- Job: the upper platform of a small table robot that draws with sand. It carries the electronics and a sand hopper.
- Datum: platform centre, x right as seen from the front, y to the rear, in mm.
- Below: four M3 pillars at (±33, ±41).
- Sensor neck: M3 at (±7.2, −46.5).
- Driver board: M3 at (±17.5, 31.5) and (±17.5, 60.5).
- Hopper: M3 at (31.7, 53.7) and (42.9, 45.3).
- Switch: 6 mm threaded neck at (−49, 37).
- Cell holder: M3 at (−34.5, −20) and (−34.5, 10). Board stand: M3 at (43, −20) and (43, 10). Users may move both sideways or swap them for other units.
- Leads with 2.5 mm square plugs pass up from below at the front, middle and rear.
- Load: 4 N of equipment, plus up to 12 N at the hopper.
- Whole robot fits a 200 mm square. Indoors; pupils should see the wiring beneath.
- 20 a year.

Everything here is a hole in a flat plate, and the wiring below should stay visible. Clear 3 mm acrylic, laser cut, does both without tooling.

A 136 mm disc takes in all the fixing points. The hopper's holes lie within 13 mm of a pillar, so its load has a short way through the sheet.

Units screwed down in one place get 3.4 mm holes, and the switch gets one of 6.3 mm. The cell holder and stand use rows of 3.4 mm slots at 10 mm pitch, so they can move sideways. The slots end about 7 mm from the rim and leave 6.6 mm of sheet between rows.

Leads pass through a 22 mm centre hole and six 5 mm wide slots, which let a 2.5 mm plug through. A further slot lies near the front edge. Between it and the front cable slots the sheet stays whole under the neck, apart from the neck's own two holes.

The model, in CadQuery:

```python
"""Upper deck."""

import math
import cadquery as cq

M3_CLEAR = 3.4
WHEEL_D = 65
AXLE_Z = WHEEL_D / 2
GEARBOX_H = 22.4
SHEET = 3
UPPER_D = 136
DECK_GAP = 30
SPACER_X, SPACER_Y = 33, 41
LOWER_Z = AXLE_Z + GEARBOX_H / 2
LOWER_TOP = LOWER_Z + SHEET
UPPER_Z = LOWER_TOP + DECK_GAP
UPPER_TOP = UPPER_Z + SHEET
UPPER_WAY_D = 22
SLOT_Y, SLOT_FROM, SLOT_REACH = (-30, -20, -10, 0, 10, 20), 24, 61
NOSE_SLOT_Y, NOSE_SLOT_L = -61, 40  # the deck stays whole under the neck, between this slot and the cable ways
WAYS, WAY_W = [(-17, -39, 10), (17, -39, 10), (-42, -42, 8), (42, -42, 8), (-32.5, 31, 17), (32.5, 31, 17)], 5  # cable ways: x, y and length
NECK_BOLTS = [(-7.2, -46.5), (7.2, -46.5)]
HOPPER_REACH, HOPPER_ANGLE = 90.5, 37
LUG_BOLTS = [(-7, -28.5), (7, -28.5)]
SWITCH_AT = (-49, 37)
SWITCH_D = 6
DRIVER_AT = (0, 49)
DRIVER_RISE = 3
DRIVER_HOLES = [(x, y) for x in (-17.5, 17.5) for y in (-17.5, 11.5)]


def corners(x, y):
    return [(i * x, j * y) for i in (-1, 1) for j in (-1, 1)]


def plan(place, x=0, y=0):
    """Where a point of a placed piece lies on the deck."""
    point = (place * cq.Location((x, y, 0))).toTuple()[0]
    return point[0], point[1]


SPACERS = corners(SPACER_X, SPACER_Y)
HOPPER = cq.Location((0, 0, 0), (0, 0, 1), -HOPPER_ANGLE) * cq.Location((0, HOPPER_REACH, 0))
HOPPER_BOLTS = [plan(HOPPER, *at) for at in LUG_BOLTS]
DRIVER_PLACE = cq.Location((*DRIVER_AT, UPPER_TOP + DRIVER_RISE))
DRIVER_BOLTS = [plan(DRIVER_PLACE, *hole) for hole in DRIVER_HOLES]

deck = cq.Workplane("XY").circle(UPPER_D / 2).circle(UPPER_WAY_D / 2).extrude(SHEET)

for y in SLOT_Y:
    end = round(math.sqrt(SLOT_REACH**2 - y**2))
    deck = (
        deck.pushPoints([(side * (SLOT_FROM + end) / 2, y) for side in (-1, 1)])
        .slot2D(end - SLOT_FROM, M3_CLEAR)
        .cutBlind(SHEET)
    )

deck = deck.pushPoints([(0, NOSE_SLOT_Y)]).slot2D(NOSE_SLOT_L, M3_CLEAR).cutBlind(SHEET)

for x, y, length in WAYS:
    deck = deck.pushPoints([(x, y)]).slot2D(length, WAY_W).cutBlind(SHEET)

deck = (
    deck.pushPoints([SWITCH_AT])
    .circle(SWITCH_D / 2 + 0.15)
    .cutBlind(SHEET)
    .pushPoints(SPACERS + NECK_BOLTS + DRIVER_BOLTS + HOPPER_BOLTS)
    .circle(M3_CLEAR / 2)
    .cutBlind(SHEET)
)

result = deck
```
